Up to 600 A must get from a flexible cable into the brass body of a welding nozzle.

Datum: the body's axis, and the underside of its flange, which is 48 across. Below the flange the body continues as a stem of 16 mm, and an insulating collar will sit on the stem directly under your part. Above the flange the torch is 50.8 across, and the cable comes down beside it.

The cable ends in an eye 30 wide, held by an M12 bolt. It must lie flat and clear the torch. The joint to the body is permanent; the cable is changed now and then. The place is hot, close to the arc. We need 40 a year.

The stem passes through one end of a copper bar and the cable bolts to the other. The bar is 25 x 13 and 76 long: 600 / 325 = 1.85 A/mm² between the holes, so it adds little heat to a part that is already warm.

The stem's hole is 16.1, for silver solder. Its wall gives π x 16.1 x 13 = 658 mm², or 0.9 A/mm², and the flange's underside adds more. A bolted clamp there would loosen with the heat.

The M12 hole is 46 from the axis. Half the eye's width is 15, so the eye stays 46 - 15 - 25.4 = 5.6 clear of the torch.

Beside that hole the section falls to 150 mm², or 4 A/mm², but there the eye lies on the bar and shares the current. The part is sawn from bar and drilled in a jig, with no other work.

CAD program (CadQuery, mm):

```python
"""Nozzle lug. z = 0 is its underside; the body's flange rests on its top, at z = 13."""

import cadquery as cq

CLEAR = {3: 3.4, 4: 4.5, 5: 5.5, 6: 6.6, 8: 9, 10: 11, 12: 13.5, 16: 17.5}
STEM_D = 16
LUG_T = 13
LUG_HOLE = 46

result = (
    cq.Workplane("XY")
    .moveTo(-14, -12.5)
    .lineTo(62, -12.5)
    .lineTo(62, 12.5)
    .lineTo(-14, 12.5)
    .close()
    .extrude(LUG_T)
    .cut(cq.Workplane("XY").circle((STEM_D + 0.1) / 2).extrude(LUG_T))
    .cut(cq.Workplane("XY").center(LUG_HOLE, 0).circle(CLEAR[12] / 2).extrude(LUG_T))
)
```
